- Connects a latch head to its spring, its handle and the key's lever; slides 13 mm inward.
- Datum: x from the forend's outer face, y from the latch's middle plane, z from the case's room face. Positions are with the latch out.
- Head: slot 2.48 wide on y 0, x 1.9–9.5, z 9.2–24.2; a 3 mm pin crosses it at x 6.2, z 16.68.
- Guide above: underside at z 21.53, x 25–26.2. Floor: z 1.9.
- Lever tip: z 6.4–8.7, pushes inward at x 44.7 with up to 90 N, and swings freely ahead of that.
- Spring: 7.6 outside, 6.2 inside, axis at z 16.8, 27.6 long as fitted, against a wall at x 76.1 with a peg 1.1 high.
- Handle: M3-tapped boss at (50.7, −9.06), ending at z 2.0.
- 60,000 a year.

All the connections but the handle lie in one plane, so the stem is a flat strip on edge with one folded flange: DC01, 2.28 thick, from a progressive die, zinc plated.

- Its front end fills the head's slot and has a 3 mm hole for the pin.
- Behind the head the upper edge drops to z 21.23 and runs 0.3 under the guide.
- The lower edge stays at z 9.48 to let the lever swing beneath. At x 44.7 it steps down, and that edge is the lug that the lever pushes.
- At x 48.5 shoulders seat the spring. A 5 mm tail runs on to x 59.5 inside the coil and still misses the peg by 2.5 when drawn.
- The flange, 12 × 15.5, rides on the floor at z 2.0. Its countersunk hole takes the handle's screw from inside.

CAD program (CadQuery, mm):

```python
"""Latch stem, drawn on its side: x is the brief's x, y is the brief's z, and z is 1.14 minus the brief's y."""

from math import radians, sin, tan
import cadquery as cq

SHEET = 1.9
DEPTH = 27
LATCH_Y = 96.5
SLIP = 0.1
GAP = 0.3
SCREW_SINK = 6.3
SCREW_HOLE = 3.6
COVER_T, COVER_R = 1.52, 0.8
COVER_Z = DEPTH - 1 - COVER_T  # its inner face
TAB_ANGLE = 60
TAB_SLOPE = 1.6
TAB_ARC = (COVER_R + COVER_T / 2) * tan(radians(TAB_ANGLE / 2))
TAB_DROP = (TAB_SLOPE + 2 * TAB_ARC) * sin(radians(TAB_ANGLE))
STEM_T = 2.28
STEM_R = 1.2
LATCH_T = 15
LATCH_END = 9.5
LATCH_Z = COVER_Z - GAP - LATCH_T / 2  # the cover guides the head behind the forend
LATCH_PIN_X = 6.2
LATCH_PIN_D = 3
STEM_FRONT = COVER_Z - TAB_DROP - GAP
STEM_BACK = LATCH_Z - LATCH_T / 2 + GAP
STEM_LUG, STEM_SHOULDER, STEM_END, STEM_TAIL_W, SPRING_Z = 44.7, 48.5, 59.5, 5, 16.8
FLANGE_W, FLANGE_L, FLANGE_HOLE = 12, 15.5, 10.2
PULL_AT = (STEM_LUG + FLANGE_W / 2, LATCH_Y + STEM_T / 2 - FLANGE_HOLE)
FLANGE_ROOT = SHEET + SLIP + STEM_T + STEM_R
STEM_TAIL = (SPRING_Z - STEM_TAIL_W / 2, SPRING_Z + STEM_TAIL_W / 2)
STEM_OUTLINE = [  # y is the height above the room face
    (STEM_LUG, FLANGE_ROOT, 0), (STEM_LUG + FLANGE_W, FLANGE_ROOT, 0), (STEM_LUG + FLANGE_W, STEM_TAIL[0] - 3, 1.2),
    (STEM_SHOULDER, STEM_TAIL[0] - 3, 1.2), (STEM_SHOULDER, STEM_TAIL[0], 0.4), (STEM_END, STEM_TAIL[0], 2), (STEM_END, STEM_TAIL[1], 2),
    (STEM_SHOULDER, STEM_TAIL[1], 0.4), (STEM_SHOULDER, STEM_FRONT, 0.6), (LATCH_END, STEM_FRONT, 1.2), (LATCH_END, COVER_Z - 2 * GAP, 1.2),
    (SHEET + SLIP, COVER_Z - 2 * GAP, 0.6), (SHEET + SLIP, STEM_BACK, 0.6), (STEM_LUG, STEM_BACK, 0.4)]


def plate(corners, thickness):
    """A plate from corners (x, y, radius)."""
    body = cq.Workplane("XY").polyline([(x, y) for x, y, _ in corners]).close().extrude(thickness)
    for x, y, radius in corners:
        if radius:
            corner = cq.selectors.NearestToPointSelector((x, y, thickness / 2))
            body = body.edges("|Z").edges(corner).fillet(radius)
    return body


lie = SHEET + SLIP
stem = plate(STEM_OUTLINE, STEM_T)
pin_hole = cq.Workplane("XY").center(LATCH_PIN_X, LATCH_Z).circle(LATCH_PIN_D / 2).extrude(STEM_T)
stem = stem.cut(pin_hole)

# flange that rides on the case's floor
flange = (
    cq.Workplane("YZ", origin=(STEM_LUG, 0, 0))
    .moveTo(FLANGE_ROOT + 1, 0)
    .lineTo(FLANGE_ROOT, 0)
    .tangentArcPoint((lie, STEM_T + STEM_R), relative=False)
    .lineTo(lie, FLANGE_L)
    .lineTo(lie + STEM_T, FLANGE_L)
    .lineTo(lie + STEM_T, STEM_T + STEM_R)
    .tangentArcPoint((FLANGE_ROOT, STEM_T), relative=False)
    .lineTo(FLANGE_ROOT + 1, STEM_T)
    .close()
    .extrude(FLANGE_W)
)

result = (
    stem.union(flange)
    .copyWorkplane(cq.Workplane("ZX", origin=(PULL_AT[0], lie + STEM_T, FLANGE_HOLE)))
    .cskHole(SCREW_HOLE, SCREW_SINK, 90)
)
```
